The clear, sample-holding piece of a single-use 96-well laboratory plate. Heights are from the base's underside, plan sizes centred on it.

- Base 127.76 × 85.48 mm, height 14.35 mm, each ±0.25. Flange 6.1 mm high, ledge at least 1.27 mm.
- Upper body 122.5–124.5 × 80.5–82.3 mm.
- 12 × 8 wells, 9 mm pitch, 300 µl each; emptied by pipette, pellets visible from below.
- A white marking ring fills a groove in the top: 121 × 79 mm outside, 110 × 74 inside, 13 to 14 mm up. Its 1.2 mm tab descends to 6.1 mm at the front right, outer face at 45°, 67.7 mm from centre.
- Film seals each well separately under 300 N, wells supported beneath.
- Plates stack, set down 0.8 mm off, clear of the sealed wells below.
- Spinning: 4.1 kN spread over the plate, flat floor.
- -86 to 121 °C; ethanol, bleach, DMSO.
- 2,000,000 a year.

Heat, DMSO and single use point to clear medical polypropylene, injection moulded. In the 9 mm grid, a 7 mm mouth and 0.7 mm wall leave 0.6 mm between wells. A 30° cone with its apex 10.9 mm down gives 350 µl and gathers the last drop. Rims 0.4 mm high give each well its own seal.

Ties 1.0 to 1.2 mm thick join the wells and end 1.6 mm above the base, where the spinning plate can settle on the floor. A ring round each tip ends there too, with a 2.5 mm window for the pellet.

Sixteen webs carry load from an inner wall to skirt and foot. Their toes, 1 mm up, stand on the plate below, whose rims stay 0.2 mm clear. The foot's mouth and the toes slope at 30° and catch a plate 1.0 mm off.

A 0.8 mm bed under the marking ring joins deck to skirt. Outer walls and wells have 1° of draft, ribs 0.5°.

The part in build123d (millimetres):

```python
"""Body."""

from math import radians, sqrt, tan
from build123d import *

WALL, EDGE_R = 1.2, 0.4
DRAFT, RIB_DRAFT = 1, 0.5
BASE_L, BASE_W, BASE_R = 127.76, 85.48, 3.2
FLANGE_H = 6.1
HEIGHT = 14.4
SKIRT_L, SKIRT_W, SKIRT_R = 123.4, 81.4, 2
CORNER_CUT = 5  # beside H12
DECK_L, DECK_W, DECK_R = 110, 74, 1.5
INNER_L, INNER_W = 108.8, 72.8  # inside the inner wall
INNER_T, ROOT_R = 1.5, 1  # at its root, and the webs' blend into it
COLUMNS, ROWS, PITCH = 12, 8, 9
MOUTH_D, RIM_D = 7, 8.2
WELL_WALL = 0.7
RIM_H, RIM_DRAFT = 0.4, 5  # the rims are the highest faces, and take the sealing film
WELL_DEPTH = 10.9  # to the cone's apex, for 350 microlitres
CONE_SLOPE, SHOULDER_R, TIP_R = 30, 1.5, 1  # V bottom
TIE_T = 1.2  # at the root
RING_D, WINDOW_D, RING_H = 4.5, 2.5, 3
SOLE_Z = 1.6  # rings and ties end in one plane, the sole, which settles on the bucket's floor in a spin
WEB_PITCH, SIDE_WEBS, END_WEBS = 22.5, 5, 3
WEB_T = 1.4  # at the root
STACK_DEPTH = 1  # the webs stand on the plate below
LEAD_IN, LEAD_ANGLE = 0.2, 30  # the foot's mouth and the webs' toes slope in to the largest SBS top
BORDER_T, TAB_T = 1, 1.2
BED_T = 0.8  # the clear bed that the white border fuses to, which joins deck and skirt all round but at the tab
TOP_Z = HEIGHT - RIM_H
UNDER_Z = TOP_Z - WALL
BORDER_Z = TOP_Z - BORDER_T
BED_Z = BORDER_Z - BED_T
LEDGE_Z = FLANGE_H - WALL
LEAN, RIB_LEAN = tan(radians(DRAFT)), tan(radians(RIB_DRAFT))


def skirt_outline(grow):
    """The skirt's top outline with its cut corner, grown all round."""
    x, y = SKIRT_L / 2 + grow, SKIRT_W / 2 + grow
    with BuildSketch() as outline:
        Rectangle(2 * x, 2 * y)
        chamfer(outline.vertices().sort_by_distance((x, -y, 0))[0], CORNER_CUT + grow * (2 - sqrt(2)))
        fillet(outline.vertices(), SKIRT_R + grow)
    return outline.sketch


def hollow(wall=WALL):
    """The room inside foot and skirt, up to the border's bed."""
    with BuildPart() as room:
        with BuildSketch():
            RectangleRounded(BASE_L - 2 * wall, BASE_W - 2 * wall, BASE_R - wall)
        extrude(amount=LEDGE_Z, taper=DRAFT)
        with BuildSketch(Plane.XY.offset(LEDGE_Z)):
            add(skirt_outline((BED_Z - LEDGE_Z) * LEAN - wall))
        extrude(amount=BED_Z - LEDGE_Z, taper=DRAFT)
        fillet(room.faces().filter_by(Plane.XY).sort_by(Axis.Z)[1].edges(), EDGE_R)
    return room.part


def well(grow=0, top=HEIGHT):
    """The bore of a well or, grown by the wall, its outside."""
    slope = tan(radians(CONE_SLOPE))
    apex = HEIGHT - WELL_DEPTH - grow * sqrt(1 + slope**2)
    mouth = MOUTH_D / 2 + grow - (HEIGHT - top) * LEAN
    shoulder = (mouth - (top - apex) * LEAN) / (1 - slope * LEAN)
    side = [(shoulder, apex + shoulder * slope), (mouth, top)]
    with BuildPart() as cup:
        with BuildSketch(Plane.XZ) as section:
            Polygon((0, apex), *side, *[(-r, z) for r, z in reversed(side)], align=None)
            fillet(section.vertices().group_by(Axis.Y)[1], SHOULDER_R + grow)
            fillet(section.vertices().sort_by(Axis.Y)[0], TIP_R + grow)
            split(bisect_by=Plane.YZ)
        revolve(axis=Axis.Z)
    return cup.part


def ties(grow=0):
    """Drafted ribs on the wells' centre lines: the columns' end in the inner wall, the rows' run on to the skirt."""
    height = UNDER_Z - SOLE_Z
    inset = height * RIB_LEAN
    with BuildPart() as grid:
        for length, width, counts in [(TIE_T, INNER_W + INNER_T, (COLUMNS, 1)), (SKIRT_L, TIE_T, (1, ROWS))]:
            x, y = length + 2 * grow, width + 2 * grow
            with Locations((0, 0, SOLE_Z + height / 2)), GridLocations(PITCH, PITCH, *counts):
                Wedge(x, height, y, inset, inset, x - inset, y - inset, rotation=(-90, 0, 0))
    return grid.part


def webs(grow=0):
    """The webs, blended into the block that holds the inner wall and all within it; grown all round."""
    with BuildPart() as web:
        with BuildSketch(Plane((0, 0, BED_Z), x_dir=(1, 0, 0), z_dir=(0, 0, -1))) as plan:
            wall = INNER_T + grow
            RectangleRounded(INNER_L + 2 * wall, INNER_W + 2 * wall, ROOT_R + wall)
            with GridLocations(WEB_PITCH, 0, SIDE_WEBS, 1):
                Rectangle(WEB_T + 2 * grow, BASE_W - WALL)
            fillet(plan.vertices(Select.LAST).group_by(lambda v: abs(v.Y))[0], ROOT_R - grow)
            with GridLocations(0, WEB_PITCH, 1, END_WEBS):
                Rectangle(BASE_L - WALL, WEB_T + 2 * grow)
            fillet(plan.vertices(Select.LAST).group_by(lambda v: abs(v.X))[0], ROOT_R - grow)
        extrude(amount=BED_Z, taper=RIB_DRAFT)
        add(hollow(), mode=Mode.INTERSECT)
    return web.part


def inlay():
    """The room that the border takes in the body."""
    cut_face = Plane(((SKIRT_L - CORNER_CUT) / 2, (CORNER_CUT - SKIRT_W) / 2, TOP_Z), z_dir=(1, -1, sqrt(2) * LEAN))
    with BuildPart() as room:
        # Tab that lines the cut corner, through the bed and down to the flange
        add(hollow())
        split(bisect_by=cut_face.offset(-WALL - TAB_T))
        split(bisect_by=Plane.XY.offset(FLANGE_H))
        extrude(room.faces().sort_by(Axis.Z)[-1], amount=BED_T)
        # Ring between skirt and deck
        with BuildSketch(Plane.XY.offset(TOP_Z), mode=Mode.PRIVATE) as top:
            add(skirt_outline(BORDER_T * LEAN - WALL))
        extrude(-top.sketch.face(), amount=BORDER_T, taper=DRAFT)
        with BuildSketch(Plane.XY.offset(BORDER_Z)):
            RectangleRounded(DECK_L, DECK_W, DECK_R)
        extrude(amount=BORDER_T, taper=DRAFT, mode=Mode.SUBTRACT)
    return room.part


# One well with its standing ring and sealing rim; its bore, and the window under its tip
with BuildPart() as cup:
    add(well(WELL_WALL, TOP_Z))
    with Locations((0, 0, SOLE_Z + RING_H / 2)):
        Cone(RING_D / 2, RING_D / 2 + RING_H * LEAN, RING_H)
    with Locations((0, 0, TOP_Z + RIM_H / 2)):
        Cone(RIM_D / 2, RIM_D / 2 - RIM_H * tan(radians(RIM_DRAFT)), RIM_H)
with BuildPart() as bores:
    with Locations((0, 0, SOLE_Z + RING_H / 2)):
        Cone(WINDOW_D / 2, WINDOW_D / 2 - RING_H * LEAN, RING_H)
    add(well(WELL_WALL), mode=Mode.SUBTRACT)
    add(well())
with BuildPart() as body:
    # Foot and skirt
    with BuildSketch():
        RectangleRounded(BASE_L, BASE_W, BASE_R)
    extrude(amount=FLANGE_H, taper=DRAFT)
    with BuildSketch(Plane.XY.offset(FLANGE_H)):
        add(skirt_outline((TOP_Z - FLANGE_H) * LEAN))
    extrude(amount=TOP_Z - FLANGE_H, taper=DRAFT)
    ledge, top = body.faces().filter_by(Plane.XY).sort_by(Axis.Z)[1:]
    fillet(ledge.edges() + top.edges(), EDGE_R)
    add(hollow(), mode=Mode.SUBTRACT)
    add(inlay(), mode=Mode.SUBTRACT)
    # Webs and inner wall
    add(webs())
    with BuildPart(mode=Mode.SUBTRACT) as field:
        spread = UNDER_Z * RIB_LEAN
        with BuildSketch():
            RectangleRounded(INNER_L + 2 * spread, INNER_W + 2 * spread, ROOT_R + spread)
        extrude(amount=UNDER_Z, taper=RIB_DRAFT)
        fillet(field.edges().group_by(Axis.Z)[-1], EDGE_R)
    # Stacking seat with its lead-in, and the ramp from it up to the sole
    with BuildPart(mode=Mode.SUBTRACT) as seat:
        land = WALL - LEAD_IN
        with BuildSketch():
            RectangleRounded(BASE_L - 2 * land, BASE_W - 2 * land, BASE_R - land)
        extrude(amount=STACK_DEPTH, taper=LEAD_ANGLE)
        fillet(seat.edges().group_by(Axis.Z)[-1], EDGE_R)
    with BuildSketch(Plane.XY.offset(STACK_DEPTH)):
        Rectangle(SKIRT_L - 2 * WALL, SKIRT_W - 2 * WALL)
    with BuildSketch(Plane.XY.offset(SOLE_Z)):
        Rectangle(INNER_L - ROOT_R, INNER_W - ROOT_R)
    loft(ruled=True, mode=Mode.SUBTRACT)
    # Ties and wells
    add(ties())
    with GridLocations(PITCH, PITCH, COLUMNS, ROWS):
        add(cup.part)
        add(bores.part, mode=Mode.SUBTRACT)

result = body.part
```
